Inside a potting bench, a partition separates the cupboard on the left from three drawers on the right. This is its front upright, which also serves as a foot. Heights are from the ground; depths are from its front face.

- The front frame's upright, 20 mm thick, lies against its front face from 114 to 862 mm.
- A worktop batten rests on its top at 862 mm.
- Its rear edge takes a 4 mm plywood panel and two rails with 4 mm tenons, from 81 mm up.
- Right face: drawer runners centred at 97.5, 408.5 and 643.5 mm, 20 mm deep; drawer stops centred at 375.5, 610.5 and 845.5 mm, 23 mm deep.
- Left face: a 5 mm shelf pin, 14 mm of it buried, at 348.5, 448.5 or 548.5 mm, 23 mm deep.
- About 700 N downward.
- Outdoor use; 3,000 a year.

Fittings come from four directions, so the work lies in keeping their holes apart. The leg is spruce, 40 x 20 x 862 mm.

A groove 4.2 mm wide and 10 mm deep in the rear edge holds panel and tenons. It ends just below 81 mm, so the foot is solid.

Runner and stop screws enter 17 mm from the right, and shelf pins 14 mm from the left. In 20 mm of wood these would meet if they shared a height, but the nearest pair is 27 mm apart. The pin holes are 5.1 mm, so a pin can be moved by hand.

Three pilot holes in the front edge, at 159, 488 and 817 mm, take screws through the front frame.

At a pin hole about 690 mm² is left, and 700 N gives 1 N/mm². The leg is sawn, routed on one edge, drilled in a jig and stained.

The part in CadQuery (millimetres):

```python
"""Divider front leg.

x runs to the rear from the middle of the leg, 20 mm behind its front face; y runs to the left, and z up from the ground.
PIN_Y and OUT_STOP_Y count from the face of the front frame, 20 mm ahead of the leg's front face.
"""

import cadquery as cq

DEPTH = 495
W, T = 33, 20  # face and thickness of the frame stock
GROOVE = 10
GLUE_LINE = 0.2
PLY = 4  # back, divider and drawer bottoms
PLY_SLOT = PLY + GLUE_LINE
PILOT = 2.5
TIP_ROOM = 0.6
FRAME_SCREW = 40
LONG_SCREW = 50
WORK_Z, TOP_T, OVERHANG, LOW = 910, 15, 2.5, 81
HIGH = WORK_Z - TOP_T
SILL, LINTEL, MID_Z = LOW + W, HIGH - W, (LOW + HIGH) / 2
REAR_Y = DEPTH - 2 * OVERHANG
BACK_IN = REAR_Y - T
BAY_W, BAY_LOW_H, BAY_H = 420, 278, 202  # drawer openings
OPENINGS = (BAY_LOW_H, BAY_H, BAY_H)
LEDGES = (SILL, SILL + BAY_LOW_H + W, LINTEL - BAY_H)  # the levels that the drawers slide on
FRONT_SCREW_PITCH = 329
FRONT_SCREW_Z = [MID_Z + i * FRONT_SCREW_PITCH for i in (-1, 0, 1)]
DIVIDER_W = 40
DIVIDER_RAIL_L = BACK_IN - T - 2 * DIVIDER_W
DIVIDER_STILE_Y = (DIVIDER_RAIL_L + DIVIDER_W) / 2
SHELF_Z = 451
PIN = 5
PIN_HOLE = 5.1
PIN_IN = 14
PIN_Y = 43
PIN_PITCH = 100
PIN_Z = [SHELF_Z - PIN / 2 + i * PIN_PITCH for i in (-1, 0, 1)]
DRAWER_GAP = 2
BOX_W = 404
RUNNER_LEDGE = 27
RUNNER_LIP = (BAY_W - BOX_W) / 2 - DRAWER_GAP
OUT_STOP_Y = W + T / 2
OUT_STOP_Z = [z + h - W / 2 for z, h in zip(LEDGES, OPENINGS)]


def stile(length, slot, hand, w=W, t=T, leg=0):
    """Stands at the side `hand` of a frame; its groove faces the middle and ends above the leg."""
    return (
        cq.Workplane("XY")
        .box(w, t, length, centered=(True, True, False))
        .copyWorkplane(cq.Workplane("YZ", origin=(-hand * w / 2, 0, 0)))
        .center(0, (leg + length) / 2)
        .slot2D(length - leg + slot, slot, 90)
        .cutBlind(hand * GROOVE)
    )


centre = REAR_Y / 2 - DIVIDER_STILE_Y
outer_edge = cq.Workplane("ZY", origin=(-DIVIDER_W / 2, 0, 0))
runner_face = cq.Workplane("XZ", origin=(0, -T / 2, 0))
pin_face = cq.Workplane("ZX", origin=(0, T / 2, 0))

result = (
    stile(LINTEL, PLY_SLOT, -1, DIVIDER_W, leg=LOW)
    .copyWorkplane(outer_edge)
    .pushPoints([(z, 0) for z in FRONT_SCREW_Z])
    .hole(PILOT, FRAME_SCREW - T + TIP_ROOM)
    .copyWorkplane(runner_face)
    .pushPoints([(0, z - W / 2) for z in LEDGES])
    .hole(PILOT, LONG_SCREW - RUNNER_LEDGE - RUNNER_LIP + TIP_ROOM)
    .copyWorkplane(pin_face)
    .pushPoints([(z, PIN_Y - centre) for z in PIN_Z])
    .hole(PIN_HOLE, PIN_IN + TIP_ROOM - TIP_ROOM)
    .copyWorkplane(runner_face)
    .pushPoints([(OUT_STOP_Y - centre, z) for z in OUT_STOP_Z])
    .hole(PILOT, LONG_SCREW - W + TIP_ROOM)
)
```
